This slide sets a grinding spindle 0 to 10 mm off centre, with 20 N sideways acting 193 mm ahead of the body's front face, in abrasive dust; 100 a year. Behind that face the 148 mm round body has a groove 68 mm wide and 10 deep, then a channel 44 deep from -23 to +27 mm of the axis, with two oil holes in its floor 58 mm either side of centre; 12 mm keepers, 55 mm apart, cover the groove's edges, and one gib on the + side must remove play sideways and forward. The spindle carrier brings a 24 x 3 mm spigot and four M6 screws on 36 mm, and 27 mm behind the face lie an M8 feed screw with 10 mm journal, 22 mm collar and M26 x 1 retainer, its fixed nut, 24 x 20 mm, a spring, 28 mm on centre, and, 9 mm deeper, an M8 pointer at the - wall, 24.5 mm off centre toward the retainer.

One gib can remove play both ways if it wedges. The keel therefore has a 45° flank, 9 mm wide and high: pushed there, the slide moves against the far wall and forward onto the keepers. Everything else stays clear, with 0.5 mm beside the wings, 0.2 mm behind them and 0.5 mm over the floor.

The section is a cross, so a plain grinding wheel reaches every way. I mill it from 31CrMoV9 and nitride it, because grit would score soft ways, then grind it.

The pocket is 66 mm long: 24 for the nut, 28 for the spring, 10 of travel and 4 spare. It is 24 mm wide and leaves the flank only 2 mm thick at its edge, a weak spot that I accept.

The feed screw's collar bears in a recess at the end, behind the threaded retainer. An oil groove 126 mm between its end centres stays under both oil holes at every offset, and cross grooves lead to the flanks.

The model, in CadQuery:

```python
"""Slide. Z runs back from the spindle's nose, with the body's front face at 193; X runs along the travel, toward the retainer."""

import cadquery as cq

TRAVEL = 10
SLIDE_Z = 180.5
SPIGOT_D = 24
SPIGOT_H = 3
CARRIER_SCREW_R = 18
CARRIER_TAP = 5, 13, 6, 10  # d, depth, tap, tap_depth
STUD_D = 8
BODY_D = 148
BODY_Z = 193
LEDGE_Z = 203
FLOOR_Z = 237
NECK_Y = 27
WING_Y = 34
KEEL_Y = 23
LEDGE_GAP = 0.2
GAP = 0.5
POINTER_X = 24.5
POINTER_Z = 229
POINTER_TAP = STUD_D, 12  # tap, tap_depth
SLIDE_END, FLANK = FLOOR_Z - GAP, 9
FLANK_Z = SLIDE_END - FLANK
SLIDE_HALF = [(NECK_Y, SLIDE_Z), (NECK_Y, BODY_Z), (WING_Y - GAP, BODY_Z), (WING_Y - GAP, LEDGE_Z - LEDGE_GAP), (KEEL_Y, LEDGE_Z - LEDGE_GAP)]
SLIDE_SECTION = SLIDE_HALF + [(KEEL_Y, FLANK_Z), (KEEL_Y - FLANK, SLIDE_END), (-KEEL_Y, SLIDE_END)] + [(-y, z) for y, z in SLIDE_HALF[::-1]]
OILER_X = 58
OIL_GROOVE_W = 3
OIL_GROOVE_H = 1
OIL_GROOVE_X = 45
FEED_Z = 220
FEED_JOURNAL = 10
RECESS_D = 26
THRUST_X = 54
POCKET_X, POCKET_W, POCKET_Z, POCKET_CORNER = (-26, 40), 24, 209.5, 4.5
RETAINER_PITCH = 1
RETAINER_SCREW_X = 60.5
RECESS_DEPTH = 12
RETAINER_TAP = 5, 28, 7, 14  # tap, tap_depth, cbore, cbore_depth


# Cross-shaped bar with one 45° flank and round ends
body = (
    cq.Workplane("YZ")
    .polyline(SLIDE_SECTION)
    .close()
    .extrude(BODY_D, both=True)
    .intersect(
        cq.Workplane("XY", origin=(0, 0, SLIDE_Z))
        .circle(BODY_D / 2)
        .extrude(SLIDE_END - SLIDE_Z)
    )
)

# Spigot bore
body = body.cut(
    cq.Workplane("XY", origin=(0, 0, SLIDE_Z))
    .circle(SPIGOT_D / 2)
    .extrude(SPIGOT_H + GAP)
)

# Pocket
body = body.cut(
    cq.Workplane("XY", origin=(sum(POCKET_X) / 2, 0, POCKET_Z))
    .box(POCKET_X[1] - POCKET_X[0], POCKET_W, SLIDE_END - POCKET_Z, centered=(True, True, False))
    .edges("|Z")
    .fillet(POCKET_CORNER)
)

# Oil grooves
top = cq.Workplane("XY", origin=(0, 0, SLIDE_END))
body = body.cut(
    top.center(-TRAVEL / 2, 0)
    .slot2D(2 * OILER_X + TRAVEL + OIL_GROOVE_W, OIL_GROOVE_W)
    .extrude(-OIL_GROOVE_H)
)
body = body.cut(
    top.pushPoints([(-OIL_GROOVE_X, 0), (OIL_GROOVE_X, 0)])
    .rect(OIL_GROOVE_W, 2 * KEEL_Y)
    .extrude(-OIL_GROOVE_H)
)

# Feed screw journal and the threaded recess for its retainer
body = body.cut(
    cq.Workplane("YZ", origin=(0, 0, FEED_Z))
    .circle(FEED_JOURNAL / 2)
    .extrude(THRUST_X)
)
recess_face = cq.Workplane("YZ", origin=(BODY_D / 2, 0, FEED_Z))
body = body.cut(
    recess_face.circle((RECESS_D - RETAINER_PITCH) / 2).extrude(THRUST_X - BODY_D / 2)
)
body = body.cut(recess_face.circle(RECESS_D / 2).extrude(-RECESS_DEPTH))

# Carrier screw holes, with drill points
d, depth, tap, tap_depth = CARRIER_TAP
carrier_hole = (
    cq.Workplane("XZ")
    .polyline([
        (0, 0),
        (tap / 2, 0),
        (tap / 2, tap_depth),
        (d / 2, tap_depth),
        (d / 2, depth),
        (0, depth + 0.3 * d),
    ])
    .close()
    .revolve(360, (0, 0), (0, 1))
)
body = body.cut(
    cq.Workplane("XY", origin=(0, 0, SLIDE_Z))
    .polarArray(CARRIER_SCREW_R, 45, 360, 4)
    .eachpoint(carrier_hole)
)

# Pointer stud hole, open to the pocket
tap, tap_depth = POINTER_TAP
body = body.cut(
    cq.Workplane("XZ", origin=(POINTER_X, -KEEL_Y, POINTER_Z))
    .circle(tap / 2)
    .extrude(-tap_depth)
)

# Retainer screw hole, open to the recess
tap, tap_depth, cbore, cbore_depth = RETAINER_TAP
retainer_face = cq.Workplane("XY", origin=(RETAINER_SCREW_X, 0, SLIDE_Z))
body = body.cut(retainer_face.circle(tap / 2).extrude(tap_depth))
body = body.cut(retainer_face.circle(cbore / 2).extrude(cbore_depth))

result = body
```
